- Job: one of the two outer boards in the three-board floor of an oval wooden cask that stands on four feet.
- Datum: centre of the floor, upper face at z = 0, x along the oval's length.
- Middle board: meets this one along y = 55, with 6 × 30 mm dowels at x = ±60, 9 mm below the upper face.
- Cask wall: has a groove 6 mm high, from z = 0 down. The groove's bottom is an oval 368.4 × 268.4 mm, and the wall's inner face lies 6 mm inside that. The wall ends at z = −18.
- Feet: two, at x = ±94, y = 85, each with a tenon 19.9 mm across and 18 mm long.
- Load: up to 330 N upward from one foot.
- Rooms at 30 to 65% humidity. The floor must wipe clean up to the wall.
- 300 a year.

The board has to pass the feet's load to the wall and still be free to swell. I rout it from 18 mm quarter-sawn oak with the grain along x, the direction that hardly moves.

Its edge is a tongue 5.8 mm thick, for the 6 mm groove. The outline all but touches the groove's bottom beside the middle board, and stops 1.5 mm short of it at the far edge, where the floor grows. That room is too small for plain-sawn oak: from 30 to 65% humidity its moisture rises by some 5.8%, and the 133 mm from the floor's centre grow by 133 × 0.00365 × 5.8 = 2.8 mm, 1.3 mm too much. Quarter-sawn oak grows by 133 × 0.0018 × 5.8 = 1.4 mm, so I choose it for both outer boards and ask the middle board's designer for it too. As that leaves only 0.1 mm, all three are cut at 8% moisture: they then gain only 4% by 65% humidity and grow by 133 × 0.0018 × 4 = 1.0 mm, which leaves some room for rings that lean. A 45° bevel on the underside runs from the tongue to full thickness, so the upper face stays flat to the wall.

The full 18 mm gives the foot tenons their whole length of glue. Their 20 mm holes go right through and end less than 3 mm from the bevel, so the feet cannot stand further out. Dowel holes are 6.1 mm across and 16 mm deep, which leaves 1 mm for glue beyond half a dowel.

CAD program (OpenSCAD, mm):

```openscad
// Floor cant, drawn upside down: its upper face lies on z = 0, its underside on z = 18.

$fn = 96;
ARC_STEPS = 72;  // facets in each arc of an oval
eps = 0.01;

WIDTH = 450;
DEPTH = 350;
HEIGHT = 488;
DRAW_IN = 33;
FLAT_ANGLE = 18;
RECESS = 12;
WALL = 18;
CROZE = 6;
HEAD_T = 18;
TONGUE_T = 5.8;
TONGUE_W = 7;
HEAD_ROOM = 1.5;  // the room is for quarter-sawn oak, cut at 8% moisture
MIDDLE_W = 110;
DOWEL_D = 6;
DOWEL_L = 30;
DOWEL_PITCH = 120;
GLUE_LINE = 0.1;
FOOT_X = 94;
FOOT_Y = 85;
FOOT_TENON = 20;

// Radii of the flat and the tight arcs of a four-centre oval, and their centres' y and x.
function oval_arcs(length, width, angle) =
    let (
        s = sin(angle),
        c = cos(angle),
        between = (length - width) / 2 / (s + c - 1),
        tight = length / 2 - between * s
    )
    [tight + between, tight, between * c, between * s];

// How far inside the bilge the wall lies at height z, at a depth under its face.
function sag(z, depth = 0) = BOW_R - sqrt(pow(BOW_R - depth, 2) - pow(z, 2));

END = HEIGHT / 2;
BOW_R = (pow(END, 2) + pow(DRAW_IN, 2)) / (2 * DRAW_IN);
CROZE_Z = END - RECESS;
LEDGE_Z = CROZE_Z - CROZE;
CROZE_INSET = sag(LEDGE_Z, WALL) - CROZE;

// Points of an arc, without its end point, where the next arc starts.
function arc(centre, r, start, end) = [
    for (i = [0 : ARC_STEPS - 1])
        let (a = start + (end - start) * i / ARC_STEPS)
        centre + r * [cos(a), sin(a)]
];

module oval(length, width, angle = FLAT_ANGLE) {
    arcs = oval_arcs(length, width, angle);
    flat = arcs[0];
    tight = arcs[1];
    y = arcs[2];
    x = arcs[3];
    polygon(concat(
        arc([x, 0], tight, angle - 90, 90 - angle),
        arc([0, -y], flat, 90 - angle, 90 + angle),
        arc([-x, 0], tight, 90 + angle, 270 - angle),
        arc([0, y], flat, 270 - angle, 270 + angle)
    ));
}

module head_outline(inset = 0) {
    oval(WIDTH - 2 * (CROZE_INSET + inset), DEPTH - 2 * (CROZE_INSET + HEAD_ROOM + inset));
}

// Head with a bevel down to its tongue; it stands eps above HEAD_T.
module head() {
    linear_extrude(TONGUE_T) head_outline();
    hull() {
        linear_extrude(TONGUE_T) head_outline(TONGUE_W);
        translate([0, 0, HEAD_T])
            linear_extrude(eps) head_outline(TONGUE_W + HEAD_T - TONGUE_T);
    }
}

module top_cant() {
    low = MIDDLE_W / 2;
    high = DEPTH / 2;
    difference() {
        intersection() {
            head();
            // strip
            translate([-WIDTH / 2, low, 0])
                cube([WIDTH, high - low, HEAD_T]);
        }
        // dowel holes
        for (x = [-DOWEL_PITCH / 2, DOWEL_PITCH / 2])
            translate([x, low - eps, HEAD_T / 2])
                rotate([-90, 0, 0])
                    cylinder(d = DOWEL_D + GLUE_LINE, h = DOWEL_L / 2 + 1 + eps);
    }
}

difference() {
    top_cant();
    for (x = [FOOT_X, -FOOT_X])
        translate([x, FOOT_Y, -eps])
            cylinder(d = FOOT_TENON, h = HEAD_T + 2 * eps);
}
```
